Three upright pins touch the workpiece in a gripper for wheel rims and rings. They wear, and users swap them for other shapes.

- The arm offers a socket, 22 H7 and 12 mm deep, with a central M8 thread 12.5 long below its floor.
- The pin must reach at least 80 mm above the socket's mouth, and at most 110.
- It grips from outside or in a bore, so any side of it may touch the part.
- Each pin presses with at least 76 N at 6 bar. A part of up to 15 kg may hang from the gripper; one too heavy for friction (0.1, safety 2) takes the user's stepped pins, in the same sockets.
- If a part is clamped off centre, one pin takes 511 N sideways at its very tip.
- It is changed from above, with the arm left in place.
- Dust, oil mist and steel or aluminium parts with sharp edges.
- 450 a year, plus spares.

Any side may grip, so the pin is a plain cylinder, turned and ground. Without a step, three pins hold a hanging part by friction alone: 3 x 76 x 0.1 / 2 = 11.4 N, or 1.2 kg. A heavier one, such as a wheel rim, could slip off and must have stepped pins. It is 101 long: 12 in the socket and 89 above it. At 21.97 across it slides into the 22 H7 socket by hand.

An M8 screw holds it from inside. A 14 mm bore lets the 13 mm screw head down to a floor 13 thick, with a 9 mm hole for the shank. The bore also saves weight.

The weakest section is at the foot of that bore, 88 mm below the tip: 511 x 88 / 869 = 52 MPa, far below what tempered 42CrMo4 bears. Wear is the harder demand, so the gripping length is induction hardened to 52 HRC before grinding. Phosphating protects it from rust.

Both ends have a 1 mm chamfer, which helps the foot into the socket and the tip past the workpiece's edge.

CAD program (CadQuery, mm):

```python
"""Pin. Its foot lies at z = 0, on the socket's floor, 12 below the socket's mouth."""

import cadquery as cq

SLIP_FIT = 0.03
PIN_D, PIN_BORE, PIN_H, PIN_EDGE = 22, 14, 89, 1
SOCKET, PIN_FLOOR, PIN_M = 12, 13, 8
THREAD = {3: (0.5, 3.4, 5.5, 2.5), 4: (0.7, 4.5, 7, 3), 5: (0.8, 5.5, 8.5, 4), 6: (1, 6.6, 10, 5), 8: (1.25, 9, 13, 6), 10: (1.5, 11, 16, 8), 12: (1.75, 13.5, 18, 10)}

PIN_L = SOCKET + PIN_H

pin = (
    cq.Workplane("XY")
    .circle((PIN_D - SLIP_FIT) / 2)
    .extrude(PIN_L)
    .edges("%CIRCLE")
    .chamfer(PIN_EDGE)
    .faces(">Z")
    .workplane(origin=(0, 0, PIN_L))
    .cboreHole(THREAD[PIN_M][1], PIN_BORE, PIN_L - PIN_FLOOR)
)

result = pin
```
